Six identical pivots join the legs of each robot, 3,000 robots a year, so 18,000 of this part. It is both the axle of a joint and what holds the joint together, and a teacher must be able to undo it with a flat screwdriver.

From the fixed side outward, the joint stacks up as follows: a steel bush, 4.4 mm long, threaded M3 x 0.5 right through; a steel washer, 3.2 mm bore, 9 mm outside, 0.8 mm thick, which must end up clamped; then the moving link with its bearing, 0.5 mm of flange plus 3.04 mm of plate, bore 5 mm; last a plastic thrust washer, 5.1 mm bore, 9.5 mm outside, 0.6 mm thick. The link must swing freely with slight end float. Nothing may stick out behind the bush.

Loads are up to about 17 N across the axis, and up to 0.84 N m tilting the link.

The joint needs a clamped washer and a free link at once, so this is a shoulder screw. The shoulder lands on the steel washer, and its length alone sets the float: 0.5 + 3.04 + 0.6 = 4.14 mm of stack under a shoulder of 4.34 mm leaves 0.2 mm. Its diameter is 4.95 mm, for 0.05 mm of play in the bearing.

At 18,000 a year it is cold-headed from 304 stainless, slotted and thread-rolled. Heading doesn't hold a running fit or that length, so the shoulder is then ground.

The head is 9 mm across and 1.5 mm high, and backs almost all of the thrust washer. A tilting link levers the screw over the rim of its shoulder, about 2.4 mm from the axis: 840 N mm / 2.4 mm = 350 N pulls on the thread, or about 70 MPa, a third of the 205 MPa at which even soft 304 yields. The M3 end is 5 mm long: 0.8 mm passes the washer and the rest stays inside the bush. The link rubs on the head through the thrust washer, and its swinging would work a bare thread loose, so a dry nylon patch is fused to the thread after grinding. It is 3 mm long and starts 1 mm from the tip: the first two turns go in by hand, and the whole patch ends up gripping in the bush. A screwdriver still undoes it, and it spares the ABS into which four of a robot's six bushes are pressed, which a liquid thread lock can craze. The patch wears each time the screw is undone; a screw that no longer drags as it is driven in must be replaced. The slot is 0.6 mm wide and 0.8 mm deep.

The part in FreeCAD (millimetres):

```python
"""Pivot screw."""

import FreeCAD as App
import Part
from FreeCAD import Vector

LINK_T = 3.04
PLAIN_BEARING = (5, 6, 3.5, 10, 0.5)  # bore, outside, length, flange, its thickness
THRUST_WASHER = (5.1, 9.5, 0.6)
PIVOT_HEAD_D = 9
PIVOT_HEAD_H = 1.5
PIVOT_SLOT = (0.6, 0.8)
JOURNAL_D = 4.95
PIVOT_FLOAT = 0.2
PIVOT_SHANK_L = 5  # its thread has a nylon patch from 1 to 4 mm from the tip, which is not drawn
JOURNAL_L = PLAIN_BEARING[4] + LINK_T + THRUST_WASHER[2] + PIVOT_FLOAT

r, journal, tip = PIVOT_HEAD_D / 2, JOURNAL_D / 2, -PIVOT_SHANK_L
top = JOURNAL_L + PIVOT_HEAD_H

screw = Part.makeCone(1.2, 1.5, 0.3, Vector(0, 0, tip)).multiFuse([
    Part.makeCylinder(1.5, PIVOT_SHANK_L - 0.3, Vector(0, 0, tip + 0.3)),
    Part.makeCylinder(journal, JOURNAL_L),
    Part.makeCylinder(r, PIVOT_HEAD_H, Vector(0, 0, JOURNAL_L)),
]).removeSplitter()

# both rims of the head and the lower rim of the journal
rims = []
for e in screw.Edges:
    if isinstance(e.Curve, Part.Circle):
        radius, z = e.Curve.Radius, e.Curve.Center.z
        if abs(radius - r) < 1e-4 or (abs(radius - journal) < 1e-4 and abs(z) < 1e-4):
            rims.append(e)
screw = screw.makeFillet(0.3, rims)

width, depth = PIVOT_SLOT
slot = Part.makeBox(PIVOT_HEAD_D + 2, width, depth + 1, Vector(-r - 1, -width / 2, top - depth))
screw = screw.cut(slot)

result = screw
Part.show(result)
```
